- First gear on the motor of a micro RC servo, 200,000 a year.
- Heights are measured from the motor's front face, in mm.
- Motor shaft: plain, 0.5 diameter, ends at 1.5. It gets hot when the servo jams. A nose of 1.5 diameter stands 0.4 high.
- The shaft rises through a 1.7 hole that ends at 0.8.
- It drives an acetal wheel: 22 teeth, module 0.12, 25° pressure angle, profile shift −0.3, axis 1.8 away, teeth from 1.9 to 2.6.
- Below that wheel, from 1.0 to 1.9, its own small pinion turns, 1.37 across.
- 45,000 rpm at 3.7 V and up to 0.049 mN·m, in grease.

A 1.8 mm centre distance with a 22-tooth wheel leaves eight teeth. Their root circle is only 0.72 mm across, so over a 0.5 mm shaft the wall would be 0.11 mm, too little to grip with.

The grip therefore moves down into a hub of 1.4 mm, which clears the 1.7 mm hole by 0.15 mm and has a wall of about 0.45 mm. Its bore is 0.015 mm tight, to hold on a hot shaft, and 0.95 mm deep, where the shaft ends. Above that the teeth are solid.

The hub stops 0.2 mm below the wheel and the teeth run 0.2 mm past it, so small errors in height don't cost face width. A shift of +0.3 thickens the tooth roots.

Moulded acetal runs well in grease and hardly swells. The gate sits in the centre of the free end, where nothing runs.

The model, in build123d:

```python
"""Motor pinion. The hub is pressed on the motor's plain shaft, down to the floor of its bore; the teeth above it are solid.

The part's z = 0 is the hub's lower end, 0.55 mm above the motor's front face. The Z_ constants are heights in the servo's case, where that face lies at Z_MOTOR.
"""

import math
from build123d import *

Z_DECK = 12.1
MESHES = [(0.12, 8, 22, 0.7, 0.015), (0.12, 9, 39, 0.7, 0.02), (0.15, 9, 31, 0.8, 0.02), (0.15, 11, 29, 1.3, 0.015), (0.2, 8, 22, 2.7, 0.02)]
PRESSURE_ANGLE = 25
SHIFT, PINION_ADDENDUM, WHEEL_ADDENDUM, TIP_CLEARANCE = 0.3, 1.2, 0.8, 0.2  # in modules; addenda include the shift
TIER_GAP = 0.2
TOOTH_LEAD_IN, BORE_LEAD_IN = 0.12, 0.1
FACES = [mesh[3] for mesh in MESHES]
Z_TIERS = [Z_DECK + TIER_GAP * k + sum(FACES[1:k]) for k in range(1, len(MESHES))]
Z_WHEEL = [Z_TIERS[1], *Z_TIERS]  # the wheel that this pinion drives comes first; it sits one tier up, above its own small pinion
Z_WHEEL_TOP = [z + face for z, face in zip(Z_WHEEL, FACES)]
MOTOR_SHAFT_D = 0.5
MOTOR_SHAFT_OUT = 1.5
Z_MOTOR = Z_DECK - 0.8
PINION_HUB_D, Z_PINION = 1.4, 11.85
PINION_PRESS = 0.015  # on the diameter: the hub still grips the shaft of a hot motor
PINION_HUB_H, PINION_H = Z_WHEEL[0] - TIER_GAP - Z_PINION, Z_WHEEL_TOP[0] + TIER_GAP - Z_PINION
UP = (Align.CENTER, Align.CENTER, Align.MIN)


def polar(r, degrees):
    return r * math.cos(math.radians(degrees)), r * math.sin(math.radians(degrees))


def toothing(module, teeth, shift, addendum, dedendum, backlash):
    """Involute spur teeth with fully rounded roots, the first one on +X."""
    alpha = math.radians(PRESSURE_ANGLE)
    pitch_r = module * teeth / 2
    base_r, tip_r, root_r = pitch_r * math.cos(alpha), pitch_r + module * addendum, pitch_r - module * dedendum

    def roll(r):
        return math.acos(min(base_r / r, 1))

    def half_angle(r):
        return (math.pi / 2 + 2 * shift * math.tan(alpha) - backlash / module / 2) / teeth + math.tan(alpha) - alpha - math.tan(roll(r)) + roll(r)

    def flank(r, side, turn=0.0):
        return polar(r, turn + side * math.degrees(half_angle(r)))

    # The root's round touches both flanks at their foot
    foot_r = root_r
    for _ in range(10):
        gap = math.pi / teeth - half_angle(foot_r)
        foot_r = root_r / (math.cos(gap) - math.sin(gap) * math.tan(math.pi / 4 - (gap + roll(foot_r)) / 2))
    start_r, pitch = max(base_r, foot_r), 360 / teeth
    radii = [start_r + (tip_r - start_r) * (k / 4) ** 1.5 for k in range(5)]
    tooth = [Edge.make_three_point_arc(*[flank(r, side) for r in radii[k:k + 3]]) for side in (-1, 1) for k in (0, 2)]
    tooth += [Edge.make_line(flank(tip_r, -1), flank(tip_r, 1)), Edge.make_three_point_arc(flank(foot_r, 1), polar(root_r, pitch / 2), flank(foot_r, -1, pitch))]
    if foot_r < base_r:
        tooth += [Edge.make_line(flank(foot_r, side), flank(base_r, side)) for side in (-1, 1)]
    return Face(Wire([edge.rotate(Axis.Z, k * pitch) for k in range(teeth) for edge in tooth]))


def pinion_teeth(mesh):
    module, teeth, _, _, backlash = MESHES[mesh]
    return toothing(module, teeth, SHIFT, PINION_ADDENDUM, WHEEL_ADDENDUM + TIP_CLEARANCE, backlash)


def tooth_ends(mesh, z):
    """What is bevelled off the pinion's free end, so that its wheel slides into mesh over it."""
    module, teeth = MESHES[mesh][:2]
    land_r, outer_r = module * (teeth / 2 - WHEEL_ADDENDUM), module * (teeth / 2 + PINION_ADDENDUM + TIP_CLEARANCE)
    with BuildPart() as bevel:
        with BuildSketch(Plane.XZ):
            Polygon((land_r, z), (outer_r, z - TOOTH_LEAD_IN), (outer_r, z), align=None)
        revolve(axis=Axis.Z)
    return bevel.part


with BuildPart() as pinion:
    Cylinder(PINION_HUB_D / 2, PINION_HUB_H, align=UP)
    extrude(pinion_teeth(0), PINION_H, dir=(0, 0, 1))
    add(tooth_ends(0, PINION_H), mode=Mode.SUBTRACT)
    r = (MOTOR_SHAFT_D - PINION_PRESS) / 2
    Cylinder(r, Z_MOTOR + MOTOR_SHAFT_OUT - Z_PINION, align=UP, mode=Mode.SUBTRACT)
    Cone(r + BORE_LEAD_IN, r, BORE_LEAD_IN, align=UP, mode=Mode.SUBTRACT)

result = pinion.part
```
